In a goods lift, trays cross a gap between a landing conveyor and the carriage on two levels, and a light beam on each level must see a tray that stands there. Design the carrier for two M12 x 1 barrel sensors, which serves equally for the two M12 x 1 reflectors opposite; it sits on the flat inner face of a tower post, with its centre line 25 mm behind the post's front edge, and its beams run square to that face, 190 and 440 mm above the floor. A sensor reaches 45 mm behind its mounting face and needs about 35 mm more for its lead, nothing may stand further than 130 mm from the post, the place is indoors with no load beyond the sensors and an occasional knock, and we need 120 a year.

The two beams are 250 mm apart and must stay parallel, so one piece carries both. It is a C of 4 mm mild steel, laser-cut and folded, 30 mm wide and 330 mm high. Both legs end on the post, where they are welded, so a knock meets a closed frame and not a single arm.

The web stands 85 mm off the post: 45 mm for the sensor behind it and 40 mm for the lead. The sensor's nose adds 10 mm in front, which stays well inside the 130 mm limit.

The two holes lie 125 mm above and below the middle, so the bracket fits either way up and on either post. They are tapped M12 x 1. Four millimetres gives four turns, enough for a light sensor that a nut then locks. Each hole is 40 mm from the end of the web, which leaves room for that nut beside the bend.

CAD program (build123d, mm):

```python
"""Sill bracket. Carries a light barrier for each tier, which sees a tray in the gap between landing and carriage.

The post's face is y = 0, and the bracket stands toward -y; z = 0 is its middle, 315 mm above the floor.
TIERS are the heights of the conveyors' roller axes above the floor, each 100 mm under its beam.
"""

from build123d import *

UP = (0, 0, 1)
FAR = (0, 1, 0)
IN = (1, 0, 0)
BEAM_T = 4
SILL_BRACKET = (30, 85, 330)
TIERS = (90, 340)
BED_MIDDLE = sum(TIERS) / 2
STANDING = (Align.CENTER, Align.CENTER, Align.MIN)


def at(point, way=UP, side=None):
    """A place whose z axis points the given way."""
    return Plane(origin=Vector(point), x_dir=side or (FAR if way[0] else IN), z_dir=way).location


def boss(d, length, points=((0, 0, 0),), way=UP, mode=Mode.ADD):
    with Locations(*[at(point, way) for point in points]):
        Cylinder(d / 2, length, align=STANDING, mode=mode)


def holes(d, depth, points=((0, 0, 0),), way=UP):
    boss(d, depth, points, way, Mode.SUBTRACT)


def folded(points, t):
    """Section of a sheet that lies left of the points, with square bends of inside radius t."""
    path = [Vector(point) for point in points]
    lefts = [Vector(UP).cross(b - a).normalized() for a, b in zip(path, path[1:])]
    shifts = [lefts[0], *(a + b for a, b in zip(lefts, lefts[1:])), lefts[-1]]
    back = [point + shift * t for point, shift in zip(path, shifts)]
    with BuildSketch() as sketch:
        Polygon(*path, *back[::-1], align=None)
        for n, (a, b) in enumerate(zip(lefts, lefts[1:]), 1):
            outer, inner = (path[n], back[n]) if a.cross(b).Z > 0 else (back[n], path[n])
            fillet(sketch.vertices().sort_by_distance(inner)[0], t)
            fillet(sketch.vertices().sort_by_distance(outer)[0], 2 * t)
    return sketch.sketch


width, reach, height = SILL_BRACKET
with BuildPart() as part:
    section = [(0, height / 2), (-reach, height / 2), (-reach, -height / 2), (0, -height / 2)]
    extrude(Plane.YZ * folded(section, BEAM_T), width / 2, both=True)
    holes(12, BEAM_T, [(0, -reach, z - BED_MIDDLE) for z in TIERS], FAR)

result = part.part
```
